A screw passes from inside a robot's hull through an upright slot in its wall and clamps an adjustable roller outside. The slot must stay watertight in every setting.

- Datum: the screw's axis, at the wall's inner face.
- The wall there is 7.5 mm of flat, painted steel.
- The slot is 9 mm wide and 19 mm long overall. The screw can stand up to 5.5 mm above or below its middle.
- The M8 screw has a bonded seal, 14 mm outside, under its head.
- An O-ring of 32 mm bore and 2 mm section seals against the wall.
- The screw's full clamping force passes through this part.
- A motor nearby limits it to a radius of 21 mm and a thickness of 8 mm.
- Mud and hose water outside, electronics inside.
- 400 a year.

The cover moves with the screw, so it must reach past the slot's far end in the extreme setting. That end is then 5.5 + 9.5 = 15 mm from the screw. A round boss of 32 mm diameter covers it with 1 mm to spare, of which the bore's play on the screw can take 0.25 mm, and the O-ring fits round the boss.

The boss bears directly on the wall and takes the clamping force. A 38 mm brim stands 1.6 mm off the wall and squeezes the 2 mm ring by 20 %, however hard the screw is tightened.

The cover is 5 mm thick with an 8.5 mm bore, and its flat top gives the bonded seal an even face. Every surface is round about one axis, so it is turned from free-cutting steel bar, parted off and zinc plated.

The part in FreeCAD (millimetres):

```python
"""Slot cover. Its boss bears on the wall and carries the O-ring, which its brim squeezes by 20 %."""

import FreeCAD as App
import Part
from FreeCAD import Vector

EDGE = 0.5  # lead-in chamfer
SLOT_RING, SLOT_RING_GAP, SLOT_COVER = (32, 2), 1.6, (38, 5)  # inside the hull a cover with an O-ring shuts the wall's slot in every setting

boss, brim, top = SLOT_RING[0] / 2, SLOT_COVER[0] / 2, SLOT_COVER[1]

# A half section (radius, z) to revolve about Z
half_section = [
    (4.25, 0),
    (boss - 0.3, 0),
    (boss, 0.3),
    (boss, SLOT_RING_GAP),
    (brim, SLOT_RING_GAP),
    (brim, top - EDGE),
    (brim - EDGE, top),
    (4.25, top),
]
points = [Vector(r, 0, z) for r, z in half_section]
face = Part.Face(Part.makePolygon(points + points[:1]))
cover = face.revolve(Vector(0, 0, 0), Vector(0, 0, 1), 360)

result = cover
Part.show(result)
```
